- The bar that a fitter pushes to wind a clamp's screw. It slides through a cross hole so that either end can be drawn out as the long lever.
- Cross hole: 9.8 mm, through a 22.2 mm sleeve.
- A cap at each end stops the bar coming out. Caps are 17.5 mm across and 8 mm thick, with a 6.5 mm hole opening to a 9 mm, 90 degree countersink on the outer face. They go on after the bar is through the sleeve and are never removed.
- Needed: 32 Nm at the screw from a 300 N pull on the far cap, without bending.
- Damp workshops, gloved hands.
- 4,000 a year.

32 Nm from 300 N means a lever of 107 mm. With the bar drawn fully out, 114 mm between the caps gives that to the middle of the far cap.

The largest bending is where the bar leaves the sleeve: 300 N × 96 mm = 29 Nm. On 9.525 mm bar that is 339 MPa, too much for plain mild steel, so I use 42CrMo4 bought tempered. The diameter is a stock size and slides in the 9.8 mm hole.

Each end is turned down to a 6.4 mm spigot, leaving a shoulder that seats the cap. The spigot's end is peened out to 9 mm, flush in the cap's countersink. That holds the cap for good with no thread to shake loose. The bar measures 130 mm over its set ends and is zinc plated.

The part in FreeCAD (millimetres):

```python
"""Handle bar. As set: each spigot is peened flush into its cap's countersink."""

import FreeCAD as App
import Part
from FreeCAD import Vector

INCH = 25.4  # stock bar comes in inch sizes
BAR_D = INCH * 3 / 8
BAR_L = 114
CAP_H = 8
SPIGOT_D = 6.4
RIVET_D = 9

end, head = BAR_L / 2 + CAP_H, (RIVET_D - SPIGOT_D) / 2
half = Part.makeCylinder(BAR_D / 2, BAR_L / 2)
spigot = Part.makeCylinder(SPIGOT_D / 2, CAP_H - head, Vector(0, 0, BAR_L / 2))
rivet = Part.makeCone(SPIGOT_D / 2, RIVET_D / 2, head, Vector(0, 0, end - head))
half = half.multiFuse([spigot, rivet])
bar = half.fuse(half.mirror(Vector(0, 0, 0), Vector(0, 0, 1)))

result = bar
Part.show(result)
```
